A piston rod has to push a rocking stem's tail sideways over the last 13 mm of its stroke, then hold it there with no air. Please design the cam.

It stands in the rod's 35 mm bore; datum is the bore's floor, on the axis. An M8 screw comes up through the floor, and a 4 mm pin stands 3.5 mm out of it, 12 behind the axis.

The tail is a fork, 26 mm in diameter with a 12.2 gap, carrying a roller 19 mm in diameter and 12 wide. At the start of the push the roller's axis is 46 up and 4 in front of the rod's axis; at the end it is 33 up and on the axis. At that end the fork spans 23 to 62 up.

The roller presses forward on the cam with up to 3.8 kN, and must also be pulled back when the rod retreats. Quantity: 300 a year, in light grease.

Holding without air decides the path. The slot follows an arc of 20 mm radius, centred 34 mm up and 20 mm in front of the axis. The roller finishes 3 degrees below that centre, so its load pushes the rod onwards, not back. Going past centre gives up only 0.03 mm of push.

The slot is 19.1 mm wide, so one flank pushes the roller and the other pulls it back. It runs 2 degrees beyond the end position, so the roller never bottoms there.

The blade is 12 mm thick, as wide as the roller, with 0.1 mm to each side of the fork. It tops out at 61 mm, inside the fork's root. Below it is a round base 21 mm high that nearly fills the bore, with 16 mm of M8 thread and a hole for the pin.

I mill it from a turned 16MnCr5 blank, case-harden it with the thread kept soft, and grind the base.

CAD program (build123d, mm):

```python
"""Cam."""

from math import cos, radians, sin
from build123d import *

PITCH = {3: 0.5, 4: 0.7, 5: 0.8, 6: 1, 8: 1.25, 10: 1.5}
TAP_DRILL = {3: 2.5, 4: 3.3, 5: 4.2, 6: 5, 8: 6.8, 10: 8.5}
PLAY = 0.04  # off the shaft of a slip fit
TAIL_Z = 139
RAMP_R, RAMP_ANGLE, PAST_CENTRE, RAMP_END = 20, 37, 3, 5
RAMP_Y, RAMP_Z = -RAMP_R * cos(radians(PAST_CENTRE)), TAIL_Z + RAMP_R * sin(radians(PAST_CENTRE))
CAM_ROLLER_D = 19
CAM_ROLLER_W = 12
CEILING_Z = 122.5
BUMPER_T = 3
BUMPER_SUNK = 2.5
BUSH_Z = CEILING_Z + BUMPER_SUNK
PISTON_H = 36
HEAD_ROOM = (18, 10)
WEB_T = 5
KEY_PIN_Y = 12
KEY_PIN_ROOM = (4.2, 4)
PISTON_Z = BUSH_Z - BUMPER_T - PISTON_H
ROD_Z = PISTON_Z + HEAD_ROOM[1] + WEB_T
ROD_BORE = 35
ROD_FLOOR = 5
CAM_Z = ROD_Z + ROD_FLOOR
CAM_H, CAM_BASE, CAM_T, CAM_ROOT, CAM_SLOT, CAM_THREAD = 61, 21, CAM_ROLLER_W, 1, CAM_ROLLER_D + 0.1, 16


def facing(way, points):
    """Places on a face that looks along way."""
    return Locations(*[Plane(point, z_dir=way) for point in points])


def rod(d, z0, z1, mode=Mode.ADD):
    with Locations((0, 0, (z0 + z1) / 2)):
        Cylinder(d / 2, abs(z1 - z0), mode=mode)


def bore(d, depth):
    rod(d, -depth, 0, Mode.SUBTRACT)


def tapped(size, thread):
    """A blind thread, drilled two pitches deeper."""
    bore(size, thread)
    bore(TAP_DRILL[size], thread + 2 * PITCH[size])


DOWN = (0, 0, -1)

with BuildPart() as cam:
    rod(ROD_BORE - 2 * PLAY, 0, CAM_H)
    chamfer(cam.edges().filter_by(GeomType.CIRCLE), 1)
    with BuildSketch(Plane.XZ), Locations([(side * (CAM_T + ROD_BORE) / 2, CAM_BASE + CAM_H / 2) for side in (-1, 1)]):
        RectangleRounded(ROD_BORE, CAM_H, CAM_ROOT)
    extrude(amount=ROD_BORE, both=True, mode=Mode.SUBTRACT)
    with BuildSketch(Plane.YZ):
        with BuildLine(mode=Mode.PRIVATE) as path:
            CenterArc((RAMP_Y, RAMP_Z - CAM_Z), RAMP_R, -RAMP_END, RAMP_END + RAMP_ANGLE)
        SlotArc(path.wire(), CAM_SLOT)
    extrude(amount=CAM_T, both=True, mode=Mode.SUBTRACT)
    with facing(DOWN, [(0, 0, 0)]):
        tapped(8, CAM_THREAD)
    with facing(DOWN, [(0, KEY_PIN_Y, 0)]):
        bore(*KEY_PIN_ROOM)

result = cam.part
```
